- Covers the pressure valve on the front of an outdoor instrument case. Air must pass both ways; fingers must not reach the membrane.
- Datum: the case's outer wall, z outward along the valve's axis.
- Valve body, ABS: round flange Ø24.5 from z = 1 to 3.3 mm, with a Ø6.3 mm air bore in its middle.
- Membrane: porous PTFE disc, Ø24.4 × 0.2 mm, lying on the flange. Its edge must be held down all round and its middle left free.
- A flat rubber seal covers the wall up to z = 1 mm.
- Room: a round recess of Ø31 mm in the case's rim.
- The cap stays on for life; −10 to 40 °C, rain.
- 2,000 a year.

The cap has to clamp a thin disc at its edge and still breathe. ABS matches the valve body, so the two can be welded, and injection moulding gives the shape in one shot.

The skirt, 29 mm across, fits over the flange and starts at z = 1.2 mm, clear of the rubber seal. Inside, a step at 3.5 mm presses a ring about 1.1 mm wide onto the membrane, whose top lies at the same height. Above the free middle there are 2 mm of air.

Three curved slots, 1.4 mm wide, pass through the 2.5 mm top. Together they open about 27 mm², close to the 31 mm² of the body's bore, so the cap hardly throttles the valve. Two shallow rings mark the face.

CAD program (OpenSCAD, mm):

```openscad
// Valve cap.

$fn = 96;

eps = 0.01;

slot_radius = 7.5;  // centre line of the air slots
slot_width = 1.4;
slot_angle = 40;    // between the centres of the round ends
floor_z = 5.5;      // underside of the top

function arc(r, from, to, step, centre = [0, 0]) =
    [for (a = [from : step : to]) centre + r * [cos(a), sin(a)]];

// A slot along an arc about the origin, with round ends.
module slot_arc(r, angle, width) {
    w = width / 2;
    polygon(concat(
        arc(r + w, 0, angle, 2),
        arc(w, angle + 10, angle + 170, 10, r * [cos(angle), sin(angle)]),
        arc(r - w, angle, 0, -2),
        arc(w, 190, 350, 10, [r, 0])
    ));
}

difference() {
    rotate_extrude()
        polygon([
            [12.25, 1.2], [14.5, 1.2], [14.3, 7], [13.3, 8],
            [12, 8], [11.7, 7.4], [10.8, 7.4], [10.5, 8],
            [5, 8], [4.6, 7.4], [3.6, 7.4], [3.2, 8], [0, 8],
            [0, floor_z], [11, floor_z], [11.1, 3.5], [12.25, 3.5]
        ]);

    // air slots
    for (angle = [10, 130, 250])
        translate([0, 0, floor_z - eps])
            rotate(angle)
                linear_extrude(3)
                    slot_arc(slot_radius, slot_angle, slot_width);
}
```
